An optional push-off unit plugs into a tube beside a clamp jaw. This part fixes that tube to the jaw's horizontal top flange, which is 8 mm thick and 73 mm wide. Measure from the flange's inner edge at its top face.

- Tube: 30 mm outside, 3 mm wall, 110 mm long, S235. The middle of its lower end is 42 mm inward and 56 mm down. It leans 9° from vertical, its top away from the flange.
- The tube's side lies against this part.
- On the tube's side of this part, a shelf of S235, 8 mm thick and 29 mm wide, fills the space between tube and flange, level with the flange. It is welded to the flange's edge and to this part, but not to the tube.
- The joint should be no weaker than the tube, which yields at about 370 Nm.
- When the jaw closes, a guide tube passes 13 mm from the tube's side, so part and welds must stay within that gap.
- When the jaw is fully closed, a gauge guard on the frame stands 81 mm inward of the flange's edge, in line with this part.

Needed: 400 a year, for outdoor work.

The gap of 13 mm calls for a flat plate standing on edge. At 6 mm thick it leaves 7 mm to the passing guide. Laser cutting gives the stepped outline in one operation, and S235 is enough.

The plate reaches 75 mm inward, from 54 mm below the flange's top to 42 mm above it. The leaning tube therefore lies on it for about 97 mm, with a seam along each side. A reach of 80 mm would leave only 1 mm to the gauge guard, which is less than welded parts hold; 75 mm leaves 6 mm and still backs the whole tube. A nose 58 mm long rests on the flange, which sets the height in the jig and gives a long weld. It tapers to 12 mm at its tip.

The critical section is at the flange's edge, where the plate is 40 mm high: 6 × 40² / 6 = 1,600 mm³. The tube has 1,565 mm³, so the two are matched for a push in the plate's own plane.

Sideways, along the jaw, plate and shelf alone are too weak. Such a push twists them at the flange's edge, where they have (40 × 6³ + 29 × 8³) / (3 × 8) = 979 mm³. At a shear yield of 136 MPa that is about 130 Nm, against the 370 Nm needed. The joint therefore has a closed section: a 40 × 30 × 4 mm box tube in S235, 40 mm high and 90 mm long, laid on shelf and flange against the plate, coped to the leaning tube, and welded to flange, plate and tube. In twist it bears 2 × 36 × 26 × 4 × 136 = 1,018,000 Nmm, or about 1,020 Nm.

The box lies on the tube's side of the plate, so it stays out of the 13 mm gap. Its side walls end where the tube curves away from them. At the free wall this leaves a groove to weld its full thickness. The end of the wall against the plate is out of a torch's reach; there it leaves room for the seam between tube and plate, which carries that wall's share. It goes on last, when the seams between tube and plate are made.

The part is zinc plated with the jaw after welding. The box's outer end stays open, so that the bath, and later the rain, can run out. The model below shows plate and box as they are welded at one end of the jaw. At the other end the box lies on the plate's other face, so neither piece needs a left and a right form.

CAD program (build123d, mm):

```python
"""Push-off plate. Carries a socket for the optional push-off unit; its nose lies on the top flange.
A box tube beside it takes the twist of a sideways push.

Drawn flat: the origin is the flange's inner edge at its top face, x runs outward over the flange, y points up, and z points to the tube's side.
At the jaw's other end the box lies on the plate's other face.
"""

from build123d import *

PUSH_T = 6
PUSH_IN = 75  # 6 mm short of the gauge guard when the jaw is fully closed
PUSH_UP = 42
PUSH_DOWN = 54
PUSH_NOSE = 58
PUSH_NOSE_H = 12
TUBE_D, TUBE_L, TUBE_IN, TUBE_DOWN, TUBE_LEAN = 30, 110, 42, 56, 9
BOX_W, BOX_H, BOX_WALL, BOX_END = 30, 40, 4, 44
BOX_BACK = 11  # from the tube's axis to the ends of the box's side walls, which leaves room for the free wall's seam and for the one between tube and plate

with BuildPart() as box:  # drawn without its corner radii
    with BuildSketch(Plane.YZ.offset(BOX_END)):
        with Locations((BOX_H / 2, PUSH_T + BOX_W / 2)):
            Rectangle(BOX_H, BOX_W)
            Rectangle(BOX_H - 2 * BOX_WALL, BOX_W - 2 * BOX_WALL, mode=Mode.SUBTRACT)
    extrude(amount=-BOX_END - PUSH_IN)
    across, up = Vector(1, 0, 0).rotate(Axis.Z, TUBE_LEAN), Vector(0, 1, 0).rotate(Axis.Z, TUBE_LEAN)
    with BuildSketch(Plane((-TUBE_IN, -TUBE_DOWN, PUSH_T + TUBE_D / 2), across, up)):  # coped to the leaning tube
        Circle(TUBE_D / 2)
        with Locations((BOX_BACK, 0)):
            Rectangle(2 * PUSH_IN, 2 * TUBE_D, align=(Align.MAX, Align.CENTER))
    extrude(amount=TUBE_L, mode=Mode.SUBTRACT)

with BuildPart() as plate:
    with BuildSketch() as outline:
        Polygon((-PUSH_IN, -PUSH_DOWN), (0, -PUSH_DOWN), (0, 0), (PUSH_NOSE, 0), (PUSH_NOSE, PUSH_NOSE_H), (-4, PUSH_UP), (-PUSH_IN, PUSH_UP), align=None)
        fillet(outline.vertices().group_by(Axis.X)[0], 3)
    extrude(amount=PUSH_T)
    add(box.part)

result = plate.part
```
